- Two of these end the circuit of a toy's three AA cells. One meets a plus pip; the other carries a soldered coil spring, 5 mm outside, 0.5 mm wire, for a minus end.
- Datum: the bay's ceiling, at its end wall. Cell axis 7.5 mm below it, door 15.1 mm below.
- Slot for the plate: 8.8 mm wide, 0.85 mm deep, open toward the door. Lips in front leave a 6.5 mm mouth, and their faces stand 1.75 mm off the end wall.
- The pip is 5.1 mm across and 1.2 mm long. A cell's flat end must not touch the plate.
- The ceiling is 1.6 mm thick, with an opening of 3.8 × 1.0 mm at the end wall, which is 1.6 mm thick at its top. In the opening, the wall's top edge has a 0.3 mm chamfer for the fold.
- A 1.0 mm lead is soldered on outside the bay.
- Current: 0.46 A, 1.2 A at a stall. Dry, indoors.
- 200,000 a year.

A flat plate with one bump does the whole job, so I stamp it from 0.38 mm steel strip and nickel-plate it for contact and solder. It is 8.4 mm wide and 14.7 mm tall, which leaves 0.3 mm above the door, so it can't drop out of its slot.

The dimple is 0.7 mm high, so its top stands 1.08 mm off the wall. A flat cell end stops on the lips at 1.75 mm and misses it by 0.67. A pip reaches 1.2 mm past the lips and touches. On the minus side the dimple's 3.8 mm base centres the spring, which is 4 mm inside.

A 3.4 mm tang goes up through the ceiling and is folded outward, which locks the plate in place. About 4.2 mm lies flat after the bend, enough to carry a 1.2 mm eye past the wall, where the lead is soldered away from the plastic.

The part in CadQuery (millimetres):

```python
"""Single contact, as fitted. y is the height above the ground, with the bay's ceiling at y = 20.7.
The end wall's face is z = 0, and z points into the bay; the cell's axis is at x = 0."""

import math
import cadquery as cq

INNER_WALL = 1.6  # the bay's ceiling
CELL_Z = 13.2
BAY_ROOF = 20.7
CONTACT_T, CONTACT_W, CONTACT_Z, DIMPLE = 0.38, 8.4, (5.9, 20.6), (2.4, 0.7)  # the dimple's top and height
TANG_W, SINGLE_TANG, FOLD_R = 3.4, 27, 0.3  # the tang's top in the flat
BAY_TOP = BAY_ROOF + INNER_WALL
CONTACT_R, TANG_HOLE = 0.5, ((0, SINGLE_TANG - 1.7), 1.2)
FOLD = (BAY_TOP - FOLD_R, BAY_TOP - FOLD_R + math.pi / 2 * (FOLD_R + CONTACT_T / 2))  # where a tang's bend starts and ends in the flat

(z0, z1), (top, high), (start, end) = CONTACT_Z, DIMPLE, FOLD

# the upright plate, up to the bend
plate = (
    cq.Workplane("XY")
    .polyline([
        (-CONTACT_W / 2, z0), (CONTACT_W / 2, z0), (CONTACT_W / 2, z1), (TANG_W / 2, z1),
        (TANG_W / 2, start), (-TANG_W / 2, start), (-TANG_W / 2, z1), (-CONTACT_W / 2, z1),
    ])
    .close()
    .extrude(CONTACT_T)
    .edges("|Z").edges("not >Y")
    .fillet(CONTACT_R)
)

# the dimple meets a cell's pip, or centres a spring
dimple = cq.Workplane(obj=cq.Solid.makeCone(top / 2 + high, top / 2, high)).translate((0, CELL_Z, 0))
plate = plate.union(dimple.translate((0, 0, CONTACT_T))).cut(dimple)

# the bend
bend = (
    cq.Workplane("XZ", origin=(0, start, 0))
    .moveTo(0, CONTACT_T / 2)
    .rect(TANG_W, CONTACT_T)
    .revolve(90, (0, -FOLD_R), (-1, -FOLD_R))
)

# the tang beyond the bend, which lies along -z
length = SINGLE_TANG - end
(hole_x, hole_y), hole_d = TANG_HOLE
tang = (
    cq.Workplane("XZ", origin=(0, BAY_TOP, -FOLD_R))
    .moveTo(0, -length / 2)
    .rect(TANG_W, length)
    .moveTo(hole_x, end - hole_y)
    .circle(hole_d / 2)
    .extrude(-CONTACT_T)
    .edges("|Y").edges("<Z")
    .fillet(CONTACT_R)
)

result = plate.union(bend).union(tang)
```
